Beneath a robot's control cabinet go two bars on which it slides into the pedestal and stays; at 300 robots that is 600 bars a year. The cabinet is a welded sheet box, 600 mm long and about 130 kg with its contents, and the pedestal offers two pads for each bar, 96 mm wide, with M10 threads 770 mm apart and the cabinet midway between them. The cabinet's door is at one end and swings out only 2 mm above the level of the box's underside, so nothing may stand up there.

The bar must span the pads, weld to thin sheet and stay flat on top. Flat bar of S235, 50 x 10 mm, does this after a saw cut and two holes drilled in a jig.

At 860 mm it reaches 45 mm past each thread. The screws sit in countersinks, flush with the top, because the door passes 2 mm over them. The 10 mm thickness gives an M10 countersunk head its full depth.

Bending is small. The box is stiff, so the bar works only between the box's end and the pad's edge, about 37 mm. A quarter of the weight, 320 N, makes 12 N m there, or 14 MPa on 833 mm³.

The width of 50 mm leaves 14 mm of metal on each side of a countersink and room for a weld along both edges. The bar is painted with the cabinet.

CAD program (CadQuery, mm):

```python
"""Runner."""

import cadquery as cq

CLEAR = {3: 3.4, 4: 4.5, 5: 5.5, 6: 6.6, 8: 9, 10: 11, 12: 13.5, 16: 17.5, 20: 22}
SUNK_HEAD = 2.24  # ISO 10642, times the thread's diameter

SKID_X = 385
RUNNER = (860, 50, 10)
RUNNER_SCREW = 10

runner = (
    cq.Workplane("XY")
    .box(*RUNNER, centered=(True, True, False))
    .faces(">Z")
    .workplane(origin=(0, 0, RUNNER[2]))
    .pushPoints([(-SKID_X, 0), (SKID_X, 0)])
    .cskHole(CLEAR[RUNNER_SCREW], SUNK_HEAD * RUNNER_SCREW, 90)  # the door swings over their heads
)

result = runner
```
